In each cell of a fuel cell stack, hydrogen passes from a manifold slot into the flow field through a shallow throat. A rubber seal on the far side of the membrane's frame would press the thin frame into that throat. This part holds it open.

From the cell's middle:
- the throat runs from 62 mm (electrode) to 69 mm (manifold), and is 54 mm wide;
- it is 0.75 mm high, between a flat steel plate 0.1 mm thick and the plastic frame, 0.25 mm thick;
- the seal presses on the frame from 65 to 68 mm, with up to about 1 MPa, and a like seal under the plate presses that up at the same place;
- the plate's gas channels beyond have a 4 mm pitch, with a rib on the centreline.

About 0.3 L/min of hydrogen must pass with hardly any loss, along with water drops. Wet hydrogen, up to 65 °C. The frame needs a backing without burrs, and can span gaps of up to 2 mm.

Needed: 182,400 a year.

The frame wants support and the gas wants channels, so the bridge is a strip that stands on embossed ribs. Their hollows open toward the frame and are 1.7 mm wide, which it can span. The strip is 6.5 × 51 mm, which leaves 1.5 mm at each side of the throat and 0.5 mm toward the electrode; toward the manifold it is flush. It is 0.2 mm thick and its ribs are 0.55 mm high, which adds up to the 0.75 mm.

Thirteen ribs at 4 mm pitch line up with the plate's own. Between them 12 gaps of about 1.6 mm² leave 19 mm² open. At 0.3 L/min the gas moves at only about 0.3 m/s.

Between ribs the strip spans 2.3 mm. Under 1 MPa it bends with (2.3² / 8) / (0.2² / 6) = 99 MPa, about half of 316L's yield, and that steel stands the wet hydrogen.

The strip's ends set its length. At 53 mm they would overhang the last ribs by 1.65 mm, and also carry half of the frame's load over a 0.5 mm gap: (1.65² / 2 + 0.25 × 1.65) / (0.2² / 6) = 266 MPa, a third over the yield. At 51 mm they overhang by 0.65 mm and bend with (0.65² / 2 + 0.75 × 0.65) / (0.2² / 6) = 105 MPa, and the frame can span the 1.5 mm beside them.

The seal below presses the plate into the 3.4 mm between the ribs' tops. The plate may yield there, but it hangs like a skin once it sags by 3.4² / (8 × 0.1 × 200) = 0.07 mm, so the throat stays open.

The count pays for a progressive die. It asks for one sheet thickness and sloping rib flanks, here 45°, so that the foil stretches without tearing. The die must leave its burrs on the ribs' side, so that they point away from the frame.

CAD program (CadQuery, mm):

```python
"""Port bridge. Stands on its embossed ribs in the throat from manifold to flow field: it keeps that open, and backs the port seals there.

Drawn upside down and about its own middle: Z = 0 is the face toward the frame, and the ribs point up, toward the plate.
In the cell its middle lies 65.75 mm from the cell's middle, along X."""

import cadquery as cq

FINE_R = 0.5
ACTIVE_W = 54
FLOW_H = 0.4
ANODE_PAPER = 0.35
FLOW_RIBS = 13
FLOW_PITCH = 4
THROAT_L, THROAT_W, THROAT_T, THROAT_RIB = 6.5, ACTIVE_W - 3, 0.2, (4, 0.6)  # its ends overhang the last ribs by only 0.65
ANODE_GAP = FLOW_H + ANODE_PAPER


def embossed(length, land, high, z):
    """Ribs along X with flanks at 45 degrees, standing at that height."""
    return (
        cq.Workplane("XY", origin=(0, 0, z))
        .rarray(1, FLOW_PITCH, 1, FLOW_RIBS)
        .rect(length + 2 * high, land + 2 * high)
        .extrude(high, taper=45)
    )


def ribs(z):
    return embossed(*THROAT_RIB, ANODE_GAP - THROAT_T, z)


bridge = (
    cq.Workplane("XY")
    .box(THROAT_L, THROAT_W, THROAT_T, centered=(True, True, False))
    .edges("|Z")
    .fillet(FINE_R)
    .union(ribs(THROAT_T))
    .cut(ribs(0))
)

result = bridge
```
